This is the left side of a test chamber for fuel oil and solvents, and it carries an optical detector of about 1 kg. 50 a year.

Datum: the chamber-side face; y backward from the front panel, z from the bench, in mm.
- Floor plate at z 15, with M4 threads under it, 14 outward at y 60, 150 and 240.
- Ceiling at z 316, screwed from above 14 outward at y 70 and 235.
- Back wall at y 278, screwed from behind 14 outward at z 60, 170 and 280.
- A corner post fills the space from 9 outward, from y 0 to 40. A side panel stands 30 outward.
- Drip pan brackets: M4 at y 50 and 230, z 126.
- Detector: M4 threads at y 123, z 188 and 240; its two leads leave at y 144.5, z 183 and 245.
- They return to an amplifier board, held at y 19 and 65, z 75 and 105, through a 10 mm grommet at y 115, z 90.

The wall sees xylene vapour and spilled oil and must be wiped clean, so it is 1.5 mm 304 stainless, laser-cut, folded and passivated. Folding gives both the stiffness and the screw flanges.

Three flanges, each 22 mm wide outside, turn outward and keep the chamber side smooth. The lower and upper ones run from y 45 to 260, so they start 5 mm behind the corner post. The rear one runs from z 45 to 295. Where flanges would meet, they stop short, so no corner needs welding.

Screws that come from outside the part, at ceiling and back wall, find clinch nuts in the flanges. The floor flange has 4.5 mm clearance holes.

The detector's screws come through 4.5 mm holes from behind. Its leads pass two 6 mm holes for small grommets and return through a 14 mm hole. The board sits on four clinched standoffs in 4.2 mm holes.

The part in CadQuery (millimetres):

```python
"""Left wall. x = 0 is its chamber side and outward is -x; the front panel, the brief's y 0, is at y = -190 here; z = 0 is the bench."""

import math
import cadquery as cq

CLEAR = {3: 3.4, 4: 4.5, 5: 5.5, 6: 6.6}  # ISO 273 medium
CLINCH = {3: (4.2, 6.3, 1.5), 4: (5.4, 7.9, 2)}  # self-clinching nuts: hole, across, high
CLINCH_HOLE = CLINCH[4][0]
STANDOFF_HOLE = 4.2
THICK, THIN = 2, 1.5  # sheet; the inside radius of a bend equals the thickness
FLANGE = 22  # outside width of a screwed flange
SIDES = (1, -1)
FOOT_H = 5
RAIL_T = 8
BASE_Z = FOOT_H + RAIL_T
POST_Z = BASE_Z + THICK
BASE_SCREW_X, BASE_SCREW_Y = 251, (-130, -40, 50, 105)
FRONT_Y = -192
WALL_X, CHAMBER_Z, BACK_Y, CEILING_Z = 237, 140, 88, 316
WALL_FRONT = FRONT_Y + THICK
LEDGE_Y = (-145, 70)
SCREW_IN = BASE_SCREW_X - WALL_X  # from a flange's outer face to its screws
WALL_SCREW_Z = (60, 170, 280)
CEILING_SCREW_Y = (-120, 45)
PAN_SCREW_Y = (-140, 40)
CELL_Z = 214
CELL_Y = -97
CELL_T = 22
HOLDER_Y = CELL_Y + CELL_T
HOLDER_SCREWS = [(8, s * 26) for s in SIDES]
WIRE_HOLES = [(29.5, s * 31) for s in SIDES]
AMP_AT = (-148, 90)
AMP_HOLES = [(a * 23, b * 15) for a in SIDES for b in SIDES]
GROMMET_HOLE = 14
SMALL_GROMMET = (3.5, 6)
WALL_GROMMET = (-75, 90)
UP, DOWN, LEFT, BACK = (0, 0, 1), (0, 0, -1), (-1, 0, 0), (0, 1, 0)


def flange(at, out, up, width, leg, t):
    """A bent flange. at: the middle of the sheet's edge, on the face that is inside the bend; leg: its flat length."""
    plane = cq.Plane(at, out, cq.Vector(out).cross(cq.Vector(up)))
    s = math.sqrt(0.5)
    return (
        cq.Workplane(plane)
        .moveTo(0, 0)
        .threePointArc((t * s, t - t * s), (t, t))
        .lineTo(t, t + leg)
        .lineTo(2 * t, t + leg)
        .lineTo(2 * t, t)
        .threePointArc((2 * t * s, t - 2 * t * s), (0, -t))
        .close()
        .extrude(width / 2, both=True)
    )


AMP_SCREWS = [(AMP_AT[0] + u, AMP_AT[1] + v) for u, v in AMP_HOLES]
PAN_SCREW_Z = CHAMBER_Z - SCREW_IN

low, high, rear, leg = POST_Z + 2 * THIN, CEILING_Z - 2 * THIN, BACK_Y - 2 * THIN, FLANGE - 2 * THIN
middle, length = sum(LEDGE_Y) / 2, LEDGE_Y[1] - LEDGE_Y[0]

# sheet and its three flanges
wall = (
    cq.Workplane("XY", origin=(-THIN, WALL_FRONT, low))
    .box(THIN, rear - WALL_FRONT, high - low, centered=False)
    .union(flange((-THIN, middle, low), DOWN, LEFT, length, leg, THIN))
    .union(flange((-THIN, middle, high), UP, LEFT, length, leg, THIN))
    .union(
        flange((-THIN, rear, WALL_SCREW_Z[1]), BACK, LEFT, WALL_SCREW_Z[2] - WALL_SCREW_Z[0] + 30, leg, THIN)
    )
)

# screw holes in the flanges: base, ceiling, back
wall = (
    wall.cut(
        cq.Workplane("XY", origin=(0, 0, POST_Z))
        .pushPoints([(-SCREW_IN, y) for y in BASE_SCREW_Y[:3]])
        .circle(CLEAR[4] / 2)
        .extrude(THIN)
    )
    .cut(
        cq.Workplane("XY", origin=(0, 0, CEILING_Z))
        .pushPoints([(-SCREW_IN, y) for y in CEILING_SCREW_Y])
        .circle(CLINCH_HOLE / 2)
        .extrude(-THIN)
    )
    .cut(
        cq.Workplane("XZ", origin=(0, BACK_Y, 0))
        .pushPoints([(-SCREW_IN, z) for z in WALL_SCREW_Z])
        .circle(CLINCH_HOLE / 2)
        .extrude(THIN)
    )
)

# holes in the sheet, as (y, z)
for spots, d in (
    ([(y, PAN_SCREW_Z) for y in PAN_SCREW_Y], CLEAR[4]),
    ([(HOLDER_Y + y, CELL_Z + z) for y, z in HOLDER_SCREWS], CLEAR[4]),
    ([(HOLDER_Y + y, CELL_Z + z) for y, z in WIRE_HOLES], SMALL_GROMMET[1]),
    (AMP_SCREWS, STANDOFF_HOLE),
    ([WALL_GROMMET], GROMMET_HOLE),
):
    wall = wall.cut(cq.Workplane("YZ").pushPoints(spots).circle(d / 2).extrude(-THIN))

result = wall
```
